- Holds and covers the battery on the back of a small walking robot's pelvis. 6,000 a year.
- Datum: the pelvis's flat rear face is x = 0, with x rearward; y = 0 is the middle; z = 0 is the hip axis.
- Pelvis: two bosses at y ±35, z 6, with 1.6 mm pilots 5.2 mm deep for 2 mm tapping screws driven from behind.
- Battery: lithium polymer, 17 (x) × 58 × 30 mm, 62 g, centred at z 9.7. A foam pad presses it rearward; its front face lies at x 17.
- The chest turns ±45° above, its underside at z 33.5.
- Two leg leads and the battery lead pass between chest and pelvis, anywhere from x 0 to 17, and need a free way up and to the left.
- Falls onto a desk: about 100 g, so the battery pushes with 61 N in any direction. Dry rooms.

The box has to grip the battery in a fall and still let three leads move as the chest turns. It is injection moulded in ABS with 2 mm walls: 82 mm wide, 41 mm high and 36 mm deep.

Everything above about z 10 is cut away from the front 17 mm. That opens the leads' way, and the battery behind stays covered. The top ends at z 32.7, 0.8 mm under the chest.

Ribs 1.4 mm thick and 12 mm deep stand 0.4 mm from the battery's top and sides. A sideways fall puts 61 / (1.4 × 12) = 3.6 MPa on one of them, far below what ABS takes. The battery is the weaker side: its cells have only a soft pouch, which a bare 1.4 mm edge can dent or pierce. So each rib ends toward the battery in a flange 10 mm wide and 1.4 mm thick, with edges rounded to 0.6 mm. On the flat between them the push is 61 / (8.8 × 11.4) = 0.6 MPa. The flange overhangs its rib by 4.3 mm on each side, and draft thins it to 1.15 mm at the front; there it bends to 3 × 0.6 × 4.3² / 1.15² = 25 MPa, where ABS takes about 40.

The screws go down two tubes from the back, joined to the side walls, and clamp 2 mm of plastic at the pelvis. A 6 mm screw then bites 4 mm. The tubes end 2.2 mm outside the battery. Each side has a shallow panel, which needs a slide.

The model, in CadQuery:

```python
"""Battery box. Here x points forward, and the pelvis's rear face lies at x = -22."""

import math
import cadquery as cq

WAIST_Z = 33
WALL = 2
DRAFT, STEEP, SHUT_OFF = 0.6, 1, 4  # degrees: at seats, elsewhere, and where the mould shuts steel on steel
CLEAR = 2.2
WELL = 4.4
PELVIS_BACK = -22
PACK_OUTLINE, PACK_BACK = [(32, WAIST_Z), (41, 23), (41, -2), (35, -8)], -58
PACK_NOTCH = (-39, 10)
PACK_SCREWS, TUBE_D = [(y, 6) for y in (-35, 35)], 7.6
PACK_PANEL = (20, 11, (-44, 4.5))
BATTERY, BATTERY_Z, BATTERY_RIBS, BATTERY_PLAY = (17, 58, 30), 9.7, (-12, 12), 0.4
RIB_T, RIB_FLANGE, RIB_ROUND = 1.4, 10, 0.6  # thickness of the battery's ribs and their flanges, the flanges' width, and the radius of their edges
FAR = 100


def slope(degrees):
    return math.tan(math.radians(degrees))


def whole(half):
    """A symmetric outline from its right half."""
    return [*half, *((-u, v) for u, v in half[::-1])]


def across(x):
    """A workplane across the box at x, with y to the right and z up."""
    return cq.Workplane("YZ", origin=(x, 0, 0))


def screw_tubes(box, spots, back, front, side):
    """Tubes from a box's back wall, joined to its side walls, down which its screws go."""
    r = TUBE_D / 2
    for y, z in spots:
        s = math.copysign(1, y)
        web_side = s * (side - 0.8 * WALL)
        tube = (
            across(back + WALL)
            .moveTo(y, z + r)
            .threePointArc((y - s * r, z), (y, z - r))
            .lineTo(web_side, z - r)
            .lineTo(web_side, z + r)
            .close()
            .extrude(front - back - WALL, taper=DRAFT)
        )
        box = box.union(tube)
    wells = across(back).pushPoints(spots).circle((WELL + 0.4) / 2).extrude(front - WALL - back, taper=DRAFT)
    holes = across(back).pushPoints(spots).circle(CLEAR / 2).extrude(front - back)
    return box.cut(wells).cut(holes)


def pack_notch():
    x, z = PACK_NOTCH
    return (
        cq.Workplane("XZ")
        .polyline([(x, FAR), (x, z + (PELVIS_BACK - x) * slope(SHUT_OFF)), (PELVIS_BACK, z), (PELVIS_BACK, FAR)])
        .close()
        .extrude(FAR, both=True)
    )


def battery_rib(height):
    """Rises along z from a flange on z = 0, whose rounded edges spare the battery's soft pouch."""
    back, front = PACK_BACK + WALL, PACK_BACK + 14
    flange = (
        across(back)
        .center(0, RIB_T / 2)
        .rect(RIB_FLANGE, RIB_T)
        .extrude(front - back, taper=DRAFT)
        .faces("<Z")
        .edges("not <X")  # all but the edge on the back wall
        .fillet(RIB_ROUND)
    )
    web = (
        across(back)
        .center(0, (RIB_T / 2 + height) / 2)
        .rect(RIB_T, height - RIB_T / 2)
        .extrude(front - back, taper=DRAFT)
    )
    return flange.union(web)


def make_battery_box():
    """Open above its front half, where the leads pass from chest to pelvis."""
    plan = whole(PACK_OUTLINE)
    depth = PELVIS_BACK - PACK_BACK
    box = across(PELVIS_BACK).polyline(plan).close().extrude(-depth, taper=STEEP)
    cavity = (
        across(PELVIS_BACK)
        .polyline(plan)
        .close()
        .offset2D(-WALL, "intersection")
        .extrude(-(depth - WALL), taper=STEEP)
    )
    box = box.cut(cavity)
    box = screw_tubes(box, PACK_SCREWS, PACK_BACK, PELVIS_BACK, PACK_OUTLINE[1][0])

    top = BATTERY_Z + BATTERY[2] / 2 + BATTERY_PLAY
    side = BATTERY[1] / 2 + BATTERY_PLAY
    top_rib = battery_rib(WAIST_Z - 1.5 - top)
    for y in BATTERY_RIBS:
        box = box.union(top_rib.translate((0, y, top)))
    side_rib = battery_rib(PACK_OUTLINE[1][0] - 1.5 - side)
    for s in (-1, 1):
        box = box.union(side_rib.rotate((0, 0, 0), (1, 0, 0), -90 * s).translate((0, s * side, 16.7)))

    box = box.cut(pack_notch())
    w, h, (x, z) = PACK_PANEL
    for s in (-1, 1):
        panel = (
            cq.Workplane("XZ", origin=(0, s * (PACK_OUTLINE[1][0] - 0.9), 0))
            .center(x, z)
            .rect(w, h)
            .extrude(-s * FAR)
        )
        box = box.cut(panel)
    return box


result = make_battery_box()
```
